We need the right half of a cabinet's top, 30 a year, on a hospital machine that is wiped daily. Hands and things rest on it.

Datum: x to the right from the cabinet's middle plane, y forward from its rear face.

- Cabinet walls: outer side at x 300, front face at y 472, upright corners R15.
- A column already stands through the top: its cover reaches x 128.5 and back to y 155.5, its front is at y 378. It is far too tall to lift a panel over.
- A switch plate of 5 mm fills the area behind the column out to x 131; its top must be level with yours. The left half meets yours at x 0.
- The frame below has M5 threads at (268, 30), (155, 30), (268, 450) and (60, 450).
- An M32 conduit elbow stands at (153, 280), and a snap-in bush for a 58 mm hole at (191, 238).

The panel has to come in from the side, because the column is already there. So it is an L that wraps the column's side and front, with 0.5 mm of air to the cover and the switch plate, and 0.25 mm to the middle plane.

I take 5 mm 5052 sheet, the switch plate's thickness, so both lie level on one frame. It is flat, so laser cutting gives the whole outline and no tool is needed. The laser leaves the edges square and sharp to the hands that wipe the panel, so a chamfer mill breaks them by 0.3 mm round the outline, on both faces. Powder coat stands up to the cleaning.

The outline stands 2 mm proud of the rear and side walls, which hides their upper edge, and ends flush with the front wall. The outer corners are R17, concentric with the cabinet's R15.

The M5 screws are countersunk, so a cloth catches on nothing. The elbow gets a 32.5 mm hole, which leaves 11 mm of sheet to the bush's hole.

The part in build123d (millimetres):

```python
"""Deck right."""

from build123d import *

LEFT, RIGHT = -1, 1
CLEAR = {3: 3.4, 4: 4.5, 5: 5.5, 6: 6.6, 8: 9, 10: 11}
EDGE_BREAK = 0.3  # on cut edges that a hand meets
CAB_X = 300
CAB_Y = 470
CAB_R = 15
DECK_T = 5
DECK_OVERHANG = 2
DECK_SCREWS = [(268, 30), (155, 30), (268, 450), (60, 450)]
SWITCH_X = 131
RELEASE_AT = (153, 178)
BUTTON_HOLE = 19.2
GUIDE_AT = (191, 238)
SOCKET_THREAD = 32
GUIDE_BUSH_D = 58
ELBOW_AT = (153, 280)
MAST_X = 127
MAST_REAR = 157
MAST_FRONT = 378
COVER_T = 1.5
CUT = Mode.SUBTRACT


def rod(d, z0, z1, points=((0, 0),), on=Plane.XY, mode=Mode.ADD):
    with Locations(*[on.location * Pos(x, y, (z0 + z1) / 2) for x, y in points]):
        Cylinder(d / 2, abs(z1 - z0), mode=mode)


def holes(d, z0, z1, points=((0, 0),), on=Plane.XY):
    rod(d, z0, z1, points, on, CUT)


def sink(d, outer, face, way, points=((0, 0),), on=Plane.XY):
    """A 90 degree cone from outer down to d, in a face that looks along way."""
    deep = (outer - d) / 2
    with Locations(*[on.location * Pos(x, y, face - way * deep / 2) * Rot(0 if way > 0 else 180, 0, 0) for x, y in points]):
        Cone(d / 2, outer / 2, deep, mode=CUT)


def countersunk(size, face, back, points, on=Plane.XY):
    """Holes for ISO 10642 screws."""
    holes(CLEAR[size], face, back, points, on)
    sink(CLEAR[size], 2.24 * size, face, 1 if face > back else -1, points, on)


def prism(corners, z0, z1, on=Plane.XY, mode=Mode.ADD):
    """An outline through corners (x, y) or (x, y, radius), extruded."""
    with BuildSketch(on.offset(min(z0, z1))) as outline:
        Polygon(*[c[:2] for c in corners], align=None)
        for x, y, r in (c for c in corners if len(c) > 2):
            fillet(outline.vertices().sort_by_distance((x, y))[0], r)
    extrude(outline.sketch, abs(z1 - z0), dir=on.z_dir, mode=mode)


side = RIGHT

with BuildPart() as panel:
    x, r, column = CAB_X + DECK_OVERHANG, CAB_R + DECK_OVERHANG, MAST_X + COVER_T + 0.5
    prism([(SWITCH_X + 0.5, -DECK_OVERHANG), (x, -DECK_OVERHANG, r), (x, CAB_Y + DECK_OVERHANG, r), (0.25, CAB_Y + DECK_OVERHANG), (0.25, MAST_FRONT + 1), (column, MAST_FRONT + 1),
           (column, MAST_REAR - COVER_T), (SWITCH_X + 0.5, MAST_REAR - COVER_T)], 0, DECK_T)
    levels = panel.edges().group_by(Axis.Z)
    chamfer([*levels[0], *levels[-1]], EDGE_BREAK)  # the outline, on both faces
    countersunk(5, DECK_T, 0, DECK_SCREWS)
    holes(SOCKET_THREAD + 0.5, 0, DECK_T, [ELBOW_AT])
    holes(GUIDE_BUSH_D, 0, DECK_T, [GUIDE_AT])
    if side == LEFT:
        holes(BUTTON_HOLE, 0, DECK_T, [RELEASE_AT])
        mirror(about=Plane.YZ, mode=Mode.REPLACE)

result = panel.part
```
